- A cover on the outside of a robot's wheel. It guards the wheel bolts from stones and stalks, yet lets mud fall out.
- Datum: the wheel's axis and the hub's flat end, 39.9 mm across, on which the part sits. The hub's bore opens to 21 mm there, with a keyway 6 mm wide, and the axle ends 2 mm below.
- Centre: an M12 bolt clamps it to the hub with 25 kN, through a washer 24 mm outside and 13 inside.
- Hub: three M3 threads at 16 mm radius, at 62.5, 182.5 and 302.5 degrees from the tyre valve, anticlockwise seen from outside.
- Valve: points outward at 48 mm radius. A straight air chuck, 24 mm across, must go on with the cover in place.
- Tyre: its wall begins outside 174 mm diameter.
- People handle it, so no sharp outer edges.
- 400 a year.

The clamp force decides the material. The washer lies over the hub's bore, so the plate under it is backed only from 21 to 24 mm diameter, which is 97 mm2 without the keyway. If that ring takes all 25 kN, it bears 258 MPa. 6061-T6 usually yields at 276 but is guaranteed only to 240, which would be too little, so I order plate whose mill certificate shows at least 270. That holds, but with little to spare, and a plastic cover would creep. I use 4.76 mm plate.

A closed disc would hold mud and hide the valve, so the plate becomes a ring on three forked spokes. Each large window between two spokes leaves at least 12.3 mm from the valve's axis to its edge, just enough for the 24 mm chuck. A smaller window sits in each fork. The ring keeps about 12 mm of width at its narrowest. The outline has ten sides, 155 mm over the corners, and stays inside the tyre's wall.

The M3 holes are 3.4 mm, and their screw heads clear the washer by about 1 mm. The laser cuts the outline and windows without tooling. The mill then bevels the outer edge by 1.5 mm and the windows by 0.8, and drills the holes. Tumbling and clear anodising finish it.

CAD program (FreeCAD, mm):

```python
"""Wheel face. A ten-sided ring on three forked spokes. z = 0 lies on the hub's end and z points outward.
Angles count from x, and the tyre valve stands at 22.5 degrees."""

import math
import FreeCAD as App
import Part
from FreeCAD import Vector

PLATE = 4.76
CLEAR = {3: 3.4, 4: 4.5, 5: 5.5, 6: 6.6, 8: 9, 12: 13}
AXLE_THREAD = 12
FACE_D = 155
FACE_SIDES = 10
FACE_BEVEL = 1.5
FACE_SCREW_R = 16
FACE_SCREW_ANGLE = 85
WINDOW_CORNER, WINDOW_BEVEL = 1, 0.8
FACE_WINDOWS = ([(-14, 58), (-8.5, 28), (-1.5, 28.5), (36, 49), (10.5, 60)],  # in the fork of a spoke
                [(41, 45), (7, 22), (8, 13), (14.5, 6.5), (60, -8.5), (57.5, 21)])  # between two spokes


def prism(points, height):
    """A polygon on z = 0, extruded upward."""
    corners = [Vector(x, y, 0) for x, y in points]
    return Part.Face(Part.makePolygon(corners + corners[:1])).extrude(Vector(0, 0, height))


def rounded(points, r):
    """A prism through the plate with round corners."""
    solid = prism(points, PLATE)
    upright = [e for e in solid.Edges if abs(e.CenterOfMass.z - PLATE / 2) < 0.001]
    return solid.makeFillet(r, upright)


def circle_of(d, count, start=0):
    return [(d / 2 * math.cos(a), d / 2 * math.sin(a)) for a in (math.radians(start + 360 * k / count) for k in range(count))]


def top_edges(shape):
    return [e for e in shape.Edges if abs(e.CenterOfMass.z - PLATE) < 0.001]


face = prism(circle_of(FACE_D, FACE_SIDES), PLATE)
face = face.makeChamfer(FACE_BEVEL, top_edges(face))

windows = []
for window in FACE_WINDOWS:
    cutter = rounded(window, WINDOW_CORNER)
    for k in range(3):
        windows.append(cutter.rotated(Vector(0, 0, 0), Vector(0, 0, 1), 120 * k))
face = face.cut(windows)

# the windows end well inside a radius of 65, the outer edges lie beyond it
window_edges = [e for e in top_edges(face) if math.hypot(e.CenterOfMass.x, e.CenterOfMass.y) < 65]
face = face.makeChamfer(WINDOW_BEVEL, window_edges)

holes = [Part.makeCylinder(CLEAR[AXLE_THREAD] / 2, PLATE + 2, Vector(0, 0, -1))]
for x, y in circle_of(2 * FACE_SCREW_R, 3, FACE_SCREW_ANGLE):
    holes.append(Part.makeCylinder(CLEAR[3] / 2, PLATE + 2, Vector(x, y, -1)))
face = face.cut(holes)

result = face
Part.show(result)
```
